- Pier that joins the centre foot of a ground-mounted solar rack's frame to a bored pile, 600 mm across.
- Datum: middle of the pile's head. Four 12 mm bars rise 500 mm from it, 190 mm square.
- A welded steel cage, 300 mm square outside and 550 mm high, stands round these bars.
- The foot's underside lies at 600 mm. Two M12 wedge anchors, 120 mm apart along the ridge, go 130 mm deep. A 16 mm dowel midway between them goes 90 mm deep.
- Piles are up to 25 mm off their place, so the foot may lie up to 30 mm off the middle.
- Estimated worst wind: 13 kN of lift, 7 kN across the ridge and 5.5 kN m at the pile.
- 25 years in rain and frost, among grazing animals.
- 6,000 a year, on farm sites.

The pier has to pass 13 kN of lift into the pile. It weighs only 0.4 x 0.4 x 0.6 m x 24 kN/m³ = 2.3 kN, so it can't hold the foot down by weight. C25/30 concrete is poured in place round the cage and the pile's bars, which lap it by 500 mm.

- **Size:** 400 mm square leaves 50 mm of concrete outside the 300 mm cage, to keep rain from the steel. The 600 mm height brings the top to the foot and leaves the same 50 mm over the cage.
- **Holes:** they are drilled after curing, through the foot once it is set to its line. Bolts cast in would have to hold that line while the concrete sets. Even 30 mm off, an anchor hole keeps 59 mm from the pile's bars.
- **Depths:** the anchor holes are 140 mm deep, 10 mm more than the anchors need, for drilling dust. The dowel's hole is 90 mm deep, as far as the dowel goes in.

The model, in CadQuery:

```python
"""Centre block."""

import cadquery as cq

BLOCK_W, BLOCK_H = 400, 600
ANCHOR_D = 12
ANCHOR_L = 160
ANCHOR_SPAN, ANCHOR_PROUD = 120, 30  # each anchor stands this far out of the pier, for the foot, washers and nut
DOWEL_D = 16
DOWEL_L = 100
DRILL_POINT = 0.3  # its length, in diameters
MASONRY_OVERSIZE, DUST_ROOM = 0.2, 10  # what a masonry drill cuts over its size; depth to spare under an anchor
STIRRUP_D, STIRRUP_W, STIRRUP_BEND, STIRRUP_GAP = 8, 292, 20, 1  # on the centre line
STIRRUP_LEVELS = (80, 290, 500)
CAGE_BAR_D, CAGE_BAR_W, CAGE_BAR_BEND, COVER = 12, 240, 30, 50
CAGE_BAR_H = BLOCK_H - COVER - CAGE_BAR_D / 2
STARTER_D, STARTER_SPAN, STARTER_LAP = 12, 190, 500  # the pile's four main bars, where they stand out of its head
STEEL_ROOM = 0.4  # on the diameter, for the ribs of bars that are drawn plain
PLATE_T = 10


def make_starter_bar(d=STARTER_D):
    """Ties a block to its pile."""
    return cq.Workplane("XY").circle(d / 2).extrude(STARTER_LAP)  # drawn from the ground up; below, it runs on unbroken to the foot of the pile


def make_cage_bar(d=CAGE_BAR_D):
    """Hairpin that leads the anchors' pull down to the starter bars; it stands on the pile's head, at z = 0."""
    y, r = CAGE_BAR_W / 2, CAGE_BAR_BEND
    path = (
        cq.Workplane("YZ")
        .moveTo(-y, 0)
        .lineTo(-y, CAGE_BAR_H - r)
        .tangentArcPoint((r, r))
        .lineTo(y - r, CAGE_BAR_H)
        .tangentArcPoint((r, -r))
        .lineTo(y, 0)
        .wire()
    )
    return cq.Workplane("XY", origin=(0, -y, 0)).circle(d / 2).sweep(path)


def make_stirrup(d=STIRRUP_D):
    a, end, r = STIRRUP_W / 2, STIRRUP_GAP / 2, STIRRUP_BEND
    path = (
        cq.Workplane("XY")
        .moveTo(a, end)
        .lineTo(a, a - r)
        .tangentArcPoint((-r, r))
        .lineTo(-a + r, a)
        .tangentArcPoint((-r, -r))
        .lineTo(-a, -a + r)
        .tangentArcPoint((r, -r))
        .lineTo(a - r, -a)
        .tangentArcPoint((r, r))
        .lineTo(a, -end)
        .wire()
    )
    return cq.Workplane("XZ", origin=(a, end, 0)).circle(d / 2).sweep(path)


ANCHOR_DEPTH, DOWEL_DEPTH = ANCHOR_L - ANCHOR_PROUD + DUST_ROOM, DOWEL_L - PLATE_T
ANCHORS_IN_BLOCK = [(0, way * ANCHOR_SPAN / 2, BLOCK_H) for way in (-1, 1)]
BARS_IN_BLOCK = [(way * (STIRRUP_W - STIRRUP_D - CAGE_BAR_D) / 2, 0, 0) for way in (-1, 1)]
STARTERS_IN_BLOCK = [(u * STARTER_SPAN / 2, v * STARTER_SPAN / 2, 0) for u in (-1, 1) for v in (-1, 1)]
STIRRUPS_IN_BLOCK = [(0, 0, level) for level in STIRRUP_LEVELS]
STEEL_IN_BLOCK = {"starter": (make_starter_bar, STARTER_D, STARTERS_IN_BLOCK), "bar": (make_cage_bar, CAGE_BAR_D, BARS_IN_BLOCK),
                  "stirrup": (make_stirrup, STIRRUP_D, STIRRUPS_IN_BLOCK)}


def holes_in_block(plate_x, dowelled):
    """Mouth, diameter, and depth without the drill's point."""
    anchors = [((plate_x + x, y, z), ANCHOR_D + MASONRY_OVERSIZE, ANCHOR_DEPTH) for x, y, z in ANCHORS_IN_BLOCK]
    return anchors + [((plate_x, 0, BLOCK_H), DOWEL_D + MASONRY_OVERSIZE, DOWEL_DEPTH)] * dowelled


plate_x = 0
dowelled = True

pier = cq.Workplane("XY").box(BLOCK_W, BLOCK_W, BLOCK_H, centered=(True, True, False))
for make, d, places in STEEL_IN_BLOCK.values():
    steel = make(d + STEEL_ROOM)
    for place in places:
        pier = pier.cut(steel.translate(place))
for mouth, d, depth in holes_in_block(plate_x, dowelled):
    drill = (
        cq.Workplane("XZ", origin=mouth)
        .polyline([(0, 0), (0, -depth - DRILL_POINT * d), (d / 2, -depth), (d / 2, 0)])
        .close()
        .revolve(360, (0, 0, 0), (0, 1, 0))
    )
    pier = pier.cut(drill)

result = pier
```
